Welded beams and braces never quite fill the space between two frame posts. Each end leaves a gap of 0 to 3.8 mm, typically 1.9, between its end plate and the post. I want a filler that goes in from the side after the frame has been squared, with the screws loose but in place.

Datum is the midpoint between the two screw rows. M8 screws stand at −26, 0 and +26 across, in rows 88 above and below. Beam joints also have a 10 mm dowel at the datum; brace joints have none. The end plates are 206 high, and 109.6 or 88.9 wide. The joint must clamp hard and conduct to earth, in a dry hall. 320 a year, in mixed thicknesses.

To pass screws that are already in, the shim needs slots that all open on one side. Two slots of 9 mm run in from that edge to the farthest screws. A middle one of 11 mm stops at the dowel. A 12 mm strip on the closed side holds the fingers together.

It is 85 wide and 202 high, so it hides behind even the narrower plate. Because the rows are equally far apart, one outline serves beams and braces, and the middle slot simply stays empty at a brace.

I laser it from galvanised DX51D sheet. Thickness then comes from the stock gauges, 1.9 being the middle one, and the zinc keeps bare contact faces conducting without paint. Deburring matters, since a burr would hold the joint open.

The part in CadQuery (millimetres):

```python
"""Beam shim. For beams and braces, whose rows of screws lie equally far apart."""

import cadquery as cq

CLEAR = {3: 3.4, 4: 4.5, 5: 5.5, 6: 6.6, 8: 9, 10: 11, 12: 13.5}
JOINT_SHIM_T, JOINT_SHIM_W, JOINT_SHIM_EDGE, DOWEL_SLOT = 1.9, 85, 13, 11
FRAME_BOLT = 8
BOLT_PITCH = 26
BEAM_ROWS = (-88, 88)
rows = BEAM_ROWS

half = (rows[1] - rows[0]) / 2
shim = (
    cq.Workplane("XY")
    .box(JOINT_SHIM_W, 2 * (half + JOINT_SHIM_EDGE), JOINT_SHIM_T, centered=(True, True, False))
    .edges("|Z")
    .fillet(3)
)
for x, y, width in ((-BOLT_PITCH, -half, CLEAR[FRAME_BOLT]), (0, 0, DOWEL_SLOT), (-BOLT_PITCH, half, CLEAR[FRAME_BOLT])):
    slot = (
        cq.Workplane("XY")
        .center(x + JOINT_SHIM_W / 2, y)
        .slot2D(JOINT_SHIM_W + width, width)
        .extrude(JOINT_SHIM_T)
    )
    shim = shim.cut(slot)

result = shim
```
